- Job: hold a small round lamp in the front of a sewer camera and guard its edge against scraping.
- It fits a flat-bottomed recess in aluminium, 21.1 mm across, sunk aslant into a dome of 37 mm radius: its wall is 3.1 mm deep on the side away from the lens and 10 mm on the side next to it. A 3 mm wire hole opens in the middle of the recess's floor.
- The lamp is a potted disc, 18.4 mm across and 4.5 mm thick, that gives off up to 1.5 W. Its wires leave from the back.
- Lamp and bezel go in from the front and must be watertight without screws, for which there is no room.
- Immersed in sewage.
- 200 a year.

Between lamp and recess there is little more than 1.3 mm of radius, so the bezel is a thin cup, turned from 303 stainless to stand scraping.

It is 21 mm outside and 18.5 mm inside, a wall of 1.25 mm. Both gaps, 0.05 mm on each side, suit a bonded joint, and adhesive seals and holds the cup and the lamp alike.

The cup is 6 mm deep. As the recess lies aslant, the rim stands 2.9 mm out of the dome on the side away from the lens, and lies 4 mm under it next to the lens. The bond is shortest on the outer side, where 2.7 mm are left beyond the rear chamfer; that is still enough to seal. A floor 1 mm thick gives the lamp a stop, and a 14 mm opening in it lets the wires through to the hole behind. The lamp then ends 0.5 mm below the rim, so a flat surface rubs on steel before it reaches the lamp's face.

Small chamfers on the rim take off the sharp edges, and one at the rear leads the cup into its recess.

The model, in OpenSCAD:

```openscad
// Lamp bezel.

$fn = 96;

LEAD = 0.4;
LAMP_D = 21;
LAMP_BORE = 18.5;
LAMP_L = 6;

// Half the section of the turned piece, as [radius, z] corners.
module section() {
    polygon([
        [7, -LAMP_L],
        [LAMP_D / 2 - LEAD, -LAMP_L],
        [LAMP_D / 2, -LAMP_L + LEAD],
        [LAMP_D / 2, -0.3],
        [LAMP_D / 2 - 0.3, 0],
        [LAMP_BORE / 2 + 0.4, 0],
        [LAMP_BORE / 2, -0.4],
        [LAMP_BORE / 2, 1 - LAMP_L],
        [7, 1 - LAMP_L]
    ]);
}

module bezel() {
    rotate_extrude() section();
}

bezel();
```
